The shaft joins a toy quadcopter's propeller to its gear wheel. Heights are from the wheel's lower face.

The wheel is acetal, 4.4 mm high, with a 3.02 mm bore. Two ball bearings, bore 3 mm, lie at 4.7 to 6.7 mm and at 21 to 23 mm. The propeller's hub starts at 23 mm and slips over the top 8.6 mm of the shaft. The hub's closed end is 1.3 mm thick and can be reached from above through a 3.5 mm well.

With the wheel already on it, the shaft is pushed up through the bearings by hand. The user must be able to change a propeller with a small screwdriver. Torque is 6 mN m at up to 7,100 rpm, and lift 0.62 N. Dry and sometimes damp air. We need 240,000 a year.

Lift and torque are small; what matters is a smooth fit in the bearings and two sound joints. Stainless 304 resists damp without plating. At 240,000 a year it is turned from bar on sliding-head lathes, which also drill and tap the end, mill the flat and roll the knurl; the length above the knurl is then ground. Heading from wire doesn't suit it: there is no head to form, and a punch can't make a hole 1.25 mm wide and 5 mm deep in this steel.

The shaft is 31.6 mm long, from the wheel's foot to the end of the hub's bore. It is ground to 2.99 mm, so it slides through the bearings by hand. The lowest 4 mm are knurled to 3.1 mm, 0.08 mm more than the wheel's bore, so the knurl bites into it.

At the top a flat 6 mm long carries the torque, so the screw only has to hold the propeller down. The screw is an M1.6 in the shaft's end, tapped 3.6 mm deep. The flat leaves just 0.4 mm of steel beside the thread, the thinnest place in the part. Both ends are chamfered by 0.2 mm.

The model, in build123d:

```python
"""Rotor shaft. Knurled for the gear, ground for the bearings, with a flat and an M1.6 hole for the propeller"""

from build123d import *

BEARING_BORE = 3
SHAFT_L, SHAFT_D, KNURL_D, KNURL_L, FLAT_AT, FLAT_L, SHAFT_CHAMFER = 31.6, BEARING_BORE - 0.01, 3.1, 4, 1.2, 6, 0.2  # the shaft slides through its bearings by hand
PROP_SCREW = 1.6
TAP_DRILL = 1.25
TAP_DEPTH = 3.6
DRILL_DEPTH = 5
UP = (Align.CENTER, Align.CENTER, Align.MIN)
CUT = Mode.SUBTRACT

with BuildPart() as shaft:
    Cylinder(SHAFT_D / 2, SHAFT_L, align=UP)
    Cylinder(KNURL_D / 2, KNURL_L, align=UP)
    chamfer([shaft.edges().sort_by(Axis.Z)[k] for k in (0, -1)], SHAFT_CHAMFER)
    with Locations((FLAT_AT + 1, 0, SHAFT_L)):
        Box(2, 4, 2 * FLAT_L, mode=CUT)
    with Locations((0, 0, SHAFT_L)):
        Hole(PROP_SCREW / 2, TAP_DEPTH)
        Hole(TAP_DRILL / 2, DRILL_DEPTH)

result = shaft.part
```
